This is the body of a 100 mm disk that dresses polishing pads. Heights are from its back, which seats on a flat holder plate. The holder has three M3 screws at 120° on an 88 mm circle, standing 3.5 to 4 mm out, and three 5 mm pins midway between them on an 80 mm circle, standing 3 mm out. On the front, one layer of diamonds is brazed at 1,000 °C from 47 to 93 mm diameter. The tips stand 0.18 mm over the face, the highest 6.5 to 6.9 mm up. The centre must not touch the pad, and the outermost diamonds must meet it gently. In storage, four lips press on the rim's upper corner, 5 mm up. The pad pushes with 113 N and drags with 68 N and 2.5 N m, in slurry of pH 1.5 to 11. The body may weigh 440 g. We need 20,000 a year.

Slurry and a 1,000 °C furnace point to stainless steel 316L, which weighs 384 g here. At 6.5 mm thick, it puts the tips at 6.68 mm.

The shape is round, so it is turned from a laser-cut blank, then ground on both faces for a flat seat and land. The centre is sunk 1 mm over 46 mm, clear of the pad. Outside, a bevel drops 1.5 mm over the last 4 mm and sets the rim's corner at the 5 mm the lips need. An 8 mm radius blends land and bevel, so the outer diamonds fall away gradually.

All holes are blind, which keeps slurry out and the land whole. The threads are full to 4 mm, for the longest screw, in holes of 5.5 mm, with about 1 mm of steel left beyond. The pin recesses are 5.1 mm wide and 3.5 mm deep, so the pins slip in and never bottom. Chamfered mouths keep burrs off the seat.

The part in CadQuery (millimetres):

```python
"""Base."""

import cadquery as cq

DISK_D, DISK_T = 100, 6.5
LAND_D, BEVEL_H = 92, 1.5  # the bevel's height
SHOULDER_R = 8  # the land rolls into the bevel, so that the outer crystals meet the pad gently
RECESS_D, RECESS_EDGE = 46, 0.3
RECESS_DEPTH, RECESS_R = 1, 0.5
BACK_EDGE, MOUTH = 0.5, 0.25  # chamfers of the back and of its holes
SCREW_PCD, SCREWS = 88, 3  # for the holder's screws
THREAD_D, THREAD_PITCH, THREAD_DEPTH, CORE_DEPTH = 3, 0.5, 4, 5.5  # ISO metric M3, full thread to its depth in a flat-bottomed hole
PIN_PCD, PINS, PIN_ANGLE = 80, SCREWS, 60  # for the holder's drive pins, one between each two screws, so that the threads line up at every seating
PIN_D, PIN_DEPTH, PILOT_D, PILOT_DEPTH = 5.1, 3.5, 4.9, 4  # reamed, a slip fit on ISO 2338 pins of 5, blind
CORE_D = THREAD_D - THREAD_PITCH

rim, recess, floor = DISK_D / 2, RECESS_D / 2, DISK_T - RECESS_DEPTH
base = (
    cq.Workplane("XZ")
    .polyline([(0, 0), (rim - BACK_EDGE, 0), (rim, BACK_EDGE), (rim, DISK_T - BEVEL_H), (LAND_D / 2, DISK_T),
               (recess + RECESS_EDGE, DISK_T), (recess, DISK_T - RECESS_EDGE), (recess, floor), (0, floor)])
    .close()
    .revolve(360, (0, 0, 0), (0, 1, 0))
)
base = base.edges("%CIRCLE").filter(lambda e: abs(e.Center().z - floor) < 1e-6).fillet(RECESS_R)
base = base.faces(">Z").edges(cq.selectors.RadiusNthSelector(-1)).fillet(SHOULDER_R)

base = (
    base.faces("<Z").workplane(origin=(0, 0, 0))
    .polarArray(SCREW_PCD / 2, 0, 360, SCREWS)
    .cskHole(THREAD_D, THREAD_D + 2 * MOUTH, 90, THREAD_DEPTH)
    .faces("<Z").workplane(origin=(0, 0, 0))
    .polarArray(SCREW_PCD / 2, 0, 360, SCREWS)
    .hole(CORE_D, CORE_DEPTH)
    .faces("<Z").workplane(origin=(0, 0, 0))
    .polarArray(PIN_PCD / 2, PIN_ANGLE, 360, PINS)
    .cskHole(PIN_D, PIN_D + 2 * MOUTH, 90, PIN_DEPTH)
    .faces("<Z").workplane(origin=(0, 0, 0))
    .polarArray(PIN_PCD / 2, PIN_ANGLE, 360, PINS)
    .hole(PILOT_D, PILOT_DEPTH)
)

result = base
```
